- Job: anchors the hip joint of an artificial leg inside the wall of a hand-laid carbon and epoxy pelvic socket, between its inner and outer plies.
- Datum: the hip's hinge axis, with heights measured up from it.
- A stainless mounting block, 28 mm wide and 9 mm thick, reaches from 20 to 59 mm. It must be joined to this part's upright front face, which stands 6 mm behind the axis.
- An M8 screw at 45 mm comes 1.4 mm out of the block's rear face.
- Below the block the socket's floor runs backward, falling 28° below level. The part must follow it.
- The socket wall can swell over a strip about 60 mm wide, up to 75 mm high.
- Load: 1,200 N, with 119 N m sideways and 130 N m fore and aft.
- Sweat and resin touch it.
- 150 a year.

The load has to pass from a small steel block into thin plies, so this is a wide flat strip. I cut it by laser from 6 mm stainless 304, which welds to the block, and bend it once by 62° on a 6 mm inside radius. It is 50 mm wide, which leaves 11 mm beside the block for each weld.

As a bare beam it would fail: 130 N m on 50 × 6 mm is 433 MPa, well over yield. The laminate on both faces must share the bending. Four 8 mm holes in the tail let carbon roving tie the inner plies to the outer ones. The ends have 20 mm corners, so the plies close over them without a sharp step. A 9 mm hole clears the screw's tip.

The part in FreeCAD (millimetres):

```python
"""Lamination plate."""

import FreeCAD as App
import Part
from FreeCAD import Vector
from math import copysign, cos, degrees, radians, sin

X, Y = Vector(1, 0, 0), Vector(0, 1, 0)
BOTH = (1, -1)


def polar(length, angle, start=(0, 0)):
    return (start[0] + length * cos(radians(angle)), start[1] + length * sin(radians(angle)))


def mid(point, x=0):
    """A point (y, z) of the side view, x off the leg's middle plane."""
    return Vector(x, *point)


TOWER_BACK = -3
MOUNT_SCREW_Z = 45
MOUNT_BLOCK_T = 9
PLATE_W, PLATE_T, PLATE_TOP, PLATE_CORNER, PLATE_HOLE = 50, 6, 64, 20, 9  # the round ends stay under the inner plies
PLATE_RUN = [(39.5, 6, 62), (44, 0, 0)]  # straight, inner radius, angle
PLATE_TIES, TIE_D = [(s, x) for s in (67, 81) for x in (-10, 10)], 8  # run, x: carbon roving through these holes ties the inner plies to the outer ones


def along_strip(run, thickness, start, way, length):
    """Place and heading on the middle line of a bent strip, so far from its start. run: straight, inner radius, angle (anticlockwise)."""
    for straight, radius, angle in run:
        start, length = polar(min(straight, length), way, start), max(length - straight, 0)
        if angle and length:
            r = copysign(radius + thickness / 2, angle)
            turn = copysign(min(abs(angle), degrees(length / abs(r))), angle)
            start, way, length = polar(r, way + turn - 90, polar(r, way + 90, start)), way + turn, max(length - r * radians(turn), 0)
    return start, way


def strip_sketch(run, thickness, start, way):
    """The side view of a bent strip, from its middle line."""

    def edge(length, side):
        at, course = along_strip(run, thickness, start, way, length)
        return mid(polar(side * thickness / 2, course + 90, at))

    sides = []
    for side in BOTH:
        s, edges = 0, []
        for straight, radius, angle in run:
            edges.append(Part.makeLine(edge(s, side), edge(s + straight, side)))
            s, arc = s + straight, (radius + thickness / 2) * radians(abs(angle))
            if angle:
                edges.append(Part.Arc(edge(s, side), edge(s + arc / 2, side), edge(s + arc, side)).toShape())
            s += arc
        sides.append(edges)
    first, last = [Part.makeLine(edge(end, 1), edge(end, -1)) for end in (0, s)]
    return Part.Face(Part.Wire([*sides[0], last, *reversed(sides[1]), first]))


PLATE_START = (TOWER_BACK + MOUNT_BLOCK_T + PLATE_T / 2, PLATE_TOP)


def plate_blank():
    """The bent and perforated plate."""
    side_view = strip_sketch(PLATE_RUN, PLATE_T, PLATE_START, -90)
    blank = side_view.translated(X * (-PLATE_W / 2)).extrude(X * PLATE_W)
    blank = blank.makeFillet(PLATE_CORNER, [e for e in blank.Edges if abs(e.Length - PLATE_T) < 0.01])
    for run, x in PLATE_TIES:
        at, way = along_strip(PLATE_RUN, PLATE_T, PLATE_START, -90, run)
        mouth = mid(polar(PLATE_T, way - 90, at), x)
        blank = blank.cut(Part.makeCylinder(TIE_D / 2, 2 * PLATE_T, mouth, mid(polar(1, way + 90))))
    return blank


plate = plate_blank().cut(
    Part.makeCylinder(PLATE_HOLE / 2, MOUNT_BLOCK_T + PLATE_T + 1, Vector(0, TOWER_BACK, MOUNT_SCREW_Z), Y)
)

result = plate
Part.show(result)
```
